- Four are needed a year: two carry each foot of a walking robot on its ankle's pitch axis.
- Datum: the flat on the ankle housing, with outward positive.
- Housing side: a flanged plain bush, bore 12, from −8 to +1 mm; its flange is 20 across and 1 thick.
- Foot side: a plate with a reamed 12 mm bore. Its inner face is at +2 mm, and it is 9 or 11.5 mm thick.
- The pin must be fixed in that plate and turn in the bush, by ±45°.
- Sideways play of the foot: about 0.1 mm at each pin.
- Radial load: up to 2.3 kN, from the ankle's drive rod, the robot's weight and roll torque.
- A 3 mm lead crosses to the foot along the axis; its plug is 5 x 2.8 mm.
- Dry rooms, no regular greasing.

One end must run and the other must hold, so the pin has two ground diameters with a collar between them. It is turned from tempered 42CrMo4.

The journal is 11.97 mm for the 12 mm bush. The seat is 12.04 mm and 9 mm long, pressed into the plate. The collar, 19 mm across and 0.9 thick, stops the plate at the right depth and runs on the bush's flange with 0.1 mm of play.

A 6 mm bore goes right through. The plug's diagonal is 5.7 mm, so it passes, and on the axis the lead only twists.

The hole costs little strength. From the plate's face to the middle of the bush is 5.5 mm, and a 12/6 section has a modulus of 159 mm³: 2,300 × 5.5 / 159 = 80 MPa. The bush bears 2,300 / (12 × 9) = 21 MPa.

The part in CadQuery (millimetres):

```python
"""Pivot pin. z = 0 is the flat on the ankle housing; the collar runs on the bush's flange and stops the pin in the foot's plate."""

import cadquery as cq

GRIP = 0.04  # interference of a press fit
RUN = 0.03  # a pin's play in its bush
EDGE = 0.3  # lead-in on every turned edge
PAD_Y = 51
PIVOT, PIVOT_FLANGE, PIVOT_PLAY = (12, 14, 9), (20, 1), 0.1  # flanged bushes, and the end play at each
CHEEK_Y = PAD_Y + 2
CHEEK_T = 9

(bore, _, length), (collar, flange), cheek = PIVOT, PIVOT_FLANGE, CHEEK_Y - PAD_Y
pin = (
    cq.Workplane("XY", origin=(0, 0, flange - length))
    .circle((bore - RUN) / 2)
    .extrude(length + PIVOT_PLAY)
    .faces(">Z")
    .workplane()
    .circle((collar - 1) / 2)
    .extrude(cheek - flange - PIVOT_PLAY)
    .faces(">Z")
    .workplane()
    .circle((bore + GRIP) / 2)
    .extrude(CHEEK_T)
    .faces(">Z")
    .workplane()
    .hole(6)
)
pin = pin.edges(cq.selectors.RadiusNthSelector(-1)).chamfer(EDGE)
pin = pin.faces("<Z or >Z").edges().chamfer(EDGE)

result = pin
```
